The last gear of a micro servo turns the output shaft through 93° either side of neutral with up to 0.34 N m. Measured from the gear's underside, a hardened 11-tooth pinion (module 0.3, 20°, profile shift +0.4) stands 6.45 mm away and reaches up to 3.5 mm, and must turn about 2.9 times as fast; a ball bearing of 6 mm bore, with a 7.1 mm inner ring, sits from 4.05 to 6.55 mm and has to slip over the gear by hand. The shaft has a 3.55 mm knurl from 0.5 to 3.85 mm and a 3.99 mm pilot from 4.15 to 7.45 mm. A 1.5 × 5 mm dowel must hang 2 mm below the gear at 3.2 mm radius and take 106 N sideways at the end stops. The housing leaves 10.3 mm diameter for the gear; 200,000 a year, greased.

Wheel and hub are one piece of brass C360. Journal, rim and both bores are turned in one chucking, so the teeth run true to the bearing, and the teeth are then hobbed.

The ratio and centres give 32 teeth of module 0.3, with a shift of -0.4 to match the pinion. The tip circle is 9.96 mm and the face 3.5 mm. At the 4.8 mm pitch radius the teeth carry 340 / 4.8 = 71 N.

The hub is 5.99 mm, a slip fit in the bearing. A 6.8 mm shoulder ends 0.15 mm below the inner ring and takes a pull on the shaft. The bore is 3.5 mm for the knurl and 4.0 mm above for the pilot.

The dowel is bonded in a flat-bottomed hole, 1.55 mm wide and 3 mm deep. Only 0.33 mm of rim remains outside it, so it lies opposite the pinion at neutral, under teeth that never mesh.

The model, in CadQuery:

```python
"""Output gear.  The origin lies in the wheel's underside."""

import math
import cadquery as cq


class Teeth:
    def __init__(self, module, count, shift, tip_d, face, thinned):
        self.module = module
        self.count = count
        self.shift = shift
        self.tip_d = tip_d
        self.face = face
        self.thinned = thinned


OUTPUT_WHEEL = Teeth(0.3, 32, -0.4, 9.96, 3.5, 0.01)
PRESSURE_ANGLE = 20
END_PLAY = 0.15
LEAD_IN = 0.1
HUB_TOP = 31.8
HUB_BORE = 4
HUB_BORE_DEPTH = 3.8
WHEEL_BORE = 3.5
SLIP = 0.01
OUTPUT_Z, SHOULDER_D, BEARING_Z = 24.35, 6.8, 28.4
BEARING_BORE = 6
JOURNAL_D, SHOULDER_TOP = BEARING_BORE - SLIP, BEARING_Z - END_PLAY
STOP_R = 3.2
STOP_HOLE_D = 1.55
STOP_PIN_IN = 3


def polar(radius, angle):
    return radius * math.cos(angle), radius * math.sin(angle)


def root_d(teeth):
    return teeth.module * (teeth.count - 2.5 + 2 * teeth.shift)


def toothed_outline(teeth):
    """Involute teeth, the first on +X; each flank is two arcs through five points of the involute, and radial below the base circle."""
    angle = math.radians(PRESSURE_ANGLE)
    pitch_r = teeth.module * teeth.count / 2
    base_r, root_r, tip_r = pitch_r * math.cos(angle), root_d(teeth) / 2, teeth.tip_d / 2
    thickness = teeth.module * (math.pi / 2 + 2 * teeth.shift * math.tan(angle)) - teeth.thinned
    pitch, foot_r = 2 * math.pi / teeth.count, max(base_r, root_r)

    def half_angle(r):
        at = math.acos(base_r / r)
        return thickness / (2 * pitch_r) + math.tan(angle) - angle - math.tan(at) + at

    flank = [(r, half_angle(r)) for r in (foot_r + (tip_r - foot_r) * share for share in (0, 0.15, 0.35, 0.65, 1))]
    foot = flank[0][1]
    outline = cq.Workplane("XY").moveTo(*polar(root_r, -foot))
    for middle in (k * pitch for k in range(teeth.count)):
        rising = [polar(r, middle - a) for r, a in flank]
        falling = [polar(r, middle + a) for r, a in reversed(flank)]
        if root_r < base_r:
            outline = outline.lineTo(*rising[0])
        outline = (
            outline.threePointArc(rising[1], rising[2])
            .threePointArc(rising[3], rising[4])
            .threePointArc(polar(tip_r, middle), falling[0])
            .threePointArc(falling[1], falling[2])
            .threePointArc(falling[3], falling[4])
        )
        if root_r < base_r:
            outline = outline.lineTo(*polar(root_r, middle + foot))
        outline = outline.threePointArc(polar(root_r, middle + pitch / 2), polar(root_r, middle + pitch - foot))
    return outline.close()


def gear_profiles():
    """The output gear's diameters and heights from the top of its hub down: outside, as far as the wheel, and in the bore."""
    wheel_top, step = OUTPUT_Z + OUTPUT_WHEEL.face, HUB_TOP - HUB_BORE_DEPTH
    outside = [(JOURNAL_D - 3 * LEAD_IN, HUB_TOP), (JOURNAL_D, HUB_TOP - 3 * LEAD_IN), (JOURNAL_D, SHOULDER_TOP), (SHOULDER_D, SHOULDER_TOP),
               (SHOULDER_D, wheel_top)]
    bore = [(HUB_BORE + 4 * LEAD_IN, HUB_TOP), (HUB_BORE, HUB_TOP - 2 * LEAD_IN), (HUB_BORE, step + 3 * LEAD_IN), (WHEEL_BORE, step), (WHEEL_BORE, OUTPUT_Z)]
    return outside, bore


def turned(profile):
    """A solid of revolution about Z from diameters and heights."""
    points = [(0, profile[0][1])] + profile + [(0, profile[-1][1])]
    return (
        cq.Workplane("XZ")
        .polyline([(d / 2, z - OUTPUT_Z) for d, z in points])
        .close()
        .revolve(360, (0, 0), (0, 1))
    )


outside, bore = gear_profiles()
# Flat-bottomed hole for the stop pin
stop_hole = cq.Workplane("XY").center(STOP_R, 0).circle(STOP_HOLE_D / 2).extrude(STOP_PIN_IN)

result = (
    toothed_outline(OUTPUT_WHEEL)
    .extrude(OUTPUT_WHEEL.face)
    .union(turned(outside))
    .cut(turned(bore))
    .cut(stop_hole)
)
```
